- The job: cover the upper side of a pool robot, hold a foam float, and end the carrying handle's swing.
- Coordinates from the robot's middle at floor level: x outward, y lengthwise, z up.
- Body wall at x = 152. Two bosses for 2.9 mm screws end at x = 160, at y = ±79, z = 170.
- Handle hub: 39 mm across, about y = 0, z = 185, out to x = 188.5. Under it a lug 4 mm wide reaches radius 22.6, from x = 156 to 180. It must stop 45 degrees each way.
- A side plate's ear, 228 mm wide with its face at x = 163, passes behind the lower edge at z = 119.
- Hinged lid ears, out to x = 156, swing about y = ±63.5, z = 206 and reach 19 mm from there.
- It floods and must let its air out.
- Sun and chlorinated water; 40,000 needed yearly.

Sunlight decides the material, ASA, and the depth decides the shape: from x = 152.5 to 196 the cover is a 43.5 mm deep tray with 2.5 mm walls, which gives the float its room. The top edge dips in a V around the handle's hub and stays about 4 mm clear of it. Two small blocks in the V meet the hub's lug at 45 degrees, so the stops need no extra part.

The screws can't reach from the outer face, so two 7.2 mm wells run down to 2 mm floors on the body's bosses. They also locate the foam. Notches in the rim clear the side plate's ear and the lid ears, and a 25 mm slot beside each hinge lets the air out at the top. Everything draws in one direction, so the mould needs no slides.

CAD program (CadQuery, mm):

```python
"""Upper cover."""

import math
import cadquery as cq

WALL = 2.5
DRAFT = 1
FINE_DRAFT = 0.6
PLAY = 0.3  # between mouldings
CORNER_R, ROOT_R = 1.25, 0.6  # inside corners between walls, and at the feet of ribs and bosses
SMALL_CLEAR_D = 3.3
SKIN_END_X = 156
BODY_X = 152  # the body's side wall
HINGE_Y = 63.5
HINGE_Z = 206
PLATE_X = 160
PLATE_WALL = 3
PLATE_EAR = [(112, 136, 6), (114, 100)]  # half
UPPER_RIM_X, UPPER_RIM = 187, [(0, 152, 22), (54, 204, 4), (105, 200, 6), (145, 167, 6), (147, 119, 3)]  # half
UPPER_FACE_X, UPPER_FACE = 196, [(0, 130, 30), (64, 188, 4), (90, 187, 6), (122, 163, 6), (124, 120.5, 3)]  # half
UPPER_X = BODY_X + 0.5
UPPER_SCREWS, UPPER_WELL_D = [(-79, 170), (79, 170)], 7.2
UPPER_VENT_X, UPPER_VENT_Y, UPPER_VENT_L = 162, 67, 25  # a slot in the top, beside each hinge
PIVOT_Z = 185
HANDLE_SWING = 45  # each way to its stops
HUB_D = 39
STOP_W = 4


def slope(degrees):
    return math.tan(math.radians(degrees))


def whole(half):
    """An outline from its half."""
    return [(-p[0], *p[1:]) for p in reversed(half) if p[0]] + list(half)


def inset(outline, by):
    """The outline with all its sides moved inward."""
    corners = [cq.Vector(p[0], p[1]) for p in outline]
    turn = math.copysign(1, sum(a.cross(b).z for a, b in zip(corners, corners[1:] + corners[:1])))
    moved = []
    for k, (u, v, radius) in enumerate(outline):
        come = (corners[k] - corners[k - 1]).normalized()
        go = (corners[(k + 1) % len(corners)] - corners[k]).normalized()
        reach = turn * by / (1 + come.dot(go))
        rounding = max(radius - math.copysign(1, come.cross(go).z * turn) * by, 0.4)
        moved.append((u - (come.y + go.y) * reach, v + (come.x + go.x) * reach, rounding))
    return moved


def border(outline, workplane):
    """The wire of an outline, with its corners rounded."""
    corners, path = [cq.Vector(p[0], p[1]) for p in outline], workplane
    for k, p in enumerate(outline):
        here, radius = corners[k], p[2] if len(p) > 2 else 0
        points = [here]
        if radius:
            back = (corners[k - 1] - here).normalized()
            on = (corners[(k + 1) % len(corners)] - here).normalized()
            half = math.acos(max(back.dot(on), -1)) / 2
            reach = radius / math.tan(half)
            middle = here + (back + on).normalized() * (radius / math.sin(half) - radius)
            points = [here + back * reach, middle, here + on * reach]
        path = path.lineTo(points[0].x, points[0].y) if k else path.moveTo(points[0].x, points[0].y)
        if radius:
            path = path.threePointArc(points[1], points[2])
    return path.close()


def loft(levels, ruled):
    """A body through (x, outline) levels."""
    wires = [border(outline, cq.Workplane("YZ", origin=(x, 0, 0))).val() for x, outline in levels]
    return cq.Solid.makeLoft(wires, ruled)


def stack(*levels):
    """A faceted body through (x, outline) levels."""
    return loft(levels, True)


def rounded_stack(mouth, shoulder, floor):
    """A room through these three levels, rounded at its shoulder and round its floor."""
    def toward(start, end, part):
        return start[0] + part * (end[0] - start[0]), [tuple(u + part * (v - u) for u, v in zip(p, q)) for p, q in zip(start[1], end[1])]

    def bend(start, corner, end):
        return loft((start, toward(toward(start, end, 0.5), corner, 0.45), end), False)

    wall, bevel = CORNER_R / (shoulder[0] - mouth[0]), CORNER_R / (floor[0] - shoulder[0])
    below, above, last = toward(shoulder, mouth, wall), toward(shoulder, floor, bevel / 2), toward(floor, shoulder, bevel)
    return stack(mouth, below).fuse(
        bend(below, shoulder, above),
        stack(above, last),
        bend(last, floor, (floor[0], inset(floor[1], CORNER_R))),
        glue=True,
    )


def turned(outline, place):
    """A body of revolution from its outline (r, x), about the line along x through place (y, z)."""
    return border(outline, cq.Workplane("YX", origin=(0, *place))).revolve(360, (0, 0, 0), (0, 1, 0))


def post(place, d, start, end, draft=DRAFT):
    """A round boss or core pin along x that narrows toward its end."""
    return turned([(0, start), (d / 2, start), (d / 2 - abs(end - start) * slope(draft), end), (0, end)], place)


def boss(place, d, foot, top, draft=DRAFT):
    """A post that stands with a rounded root on the wall at its foot."""
    sunk, skirt = foot - math.copysign(0.5, top - foot), d / 2 + ROOT_R + 0.1
    return turned([(0, sunk), (skirt, sunk), (skirt, foot), (d / 2, foot, ROOT_R), (d / 2 - abs(top - foot) * slope(draft), top), (0, top)], place)


def upper_body(depth, start=UPPER_X, form=stack):
    rim = whole(UPPER_RIM)
    return form(
        (start, inset(rim, depth - (UPPER_RIM_X - start) * slope(DRAFT))),
        (UPPER_RIM_X - 0.7 * depth, inset(rim, depth)),
        (UPPER_FACE_X - depth, inset(whole(UPPER_FACE), 0.5 * depth)),
    )


cover = cq.Workplane(obj=upper_body(0))

for side in (-1, 1):  # the handle's stops
    stop = (
        cq.Workplane("YZ", origin=(UPPER_X, side * (STOP_W / 2 + 1.5), PIVOT_Z - HUB_D / 2 - 3))
        .rect(3, 5)
        .extrude(UPPER_RIM_X - 6 - UPPER_X, taper=FINE_DRAFT)
        .rotate((0, 0, PIVOT_Z), (1, 0, PIVOT_Z), side * HANDLE_SWING)
    )
    cover = cover.union(stop)

cover = cover.cut(cq.Workplane(obj=upper_body(WALL, form=rounded_stack)))

for screw in UPPER_SCREWS:
    cover = (
        cover.union(boss(screw, UPPER_WELL_D + 3.6, UPPER_FACE_X - WALL, PLATE_X, FINE_DRAFT))
        .cut(post(screw, SMALL_CLEAR_D, PLATE_X, PLATE_X + 3, 0))
        .cut(post(screw, UPPER_WELL_D, UPPER_FACE_X + 1, PLATE_X + 2, FINE_DRAFT))
    )

# For the side plate's ear and the lids' ears, and the vents beside these
notch_x = UPPER_X - 1
plate_notch = (
    cq.Workplane("YZ", origin=(notch_x, 0, UPPER_RIM[-1][1]))
    .rect(2 * PLATE_EAR[1][0] + 2, 12)
    .extrude(PLATE_X + PLATE_WALL + PLAY - notch_x, taper=3)
)
lid_notches = (
    cq.Workplane("YZ", origin=(notch_x, 0, HINGE_Z))
    .pushPoints([(-HINGE_Y, 0), (HINGE_Y, 0)])
    .rect(40, 39.5)
    .extrude(SKIN_END_X + 2 - notch_x, taper=3)
)
vents = (
    cq.Workplane("XY", origin=(UPPER_X, 0, HINGE_Z - 10))
    .pushPoints([(0, -UPPER_VENT_Y), (0, UPPER_VENT_Y)])
    .rect(2 * (UPPER_VENT_X - UPPER_X), UPPER_VENT_L)
    .extrude(10)
    .edges("|Z")
    .fillet(3.9)
)

result = cover.cut(plate_notch).cut(lid_notches).cut(vents)
```
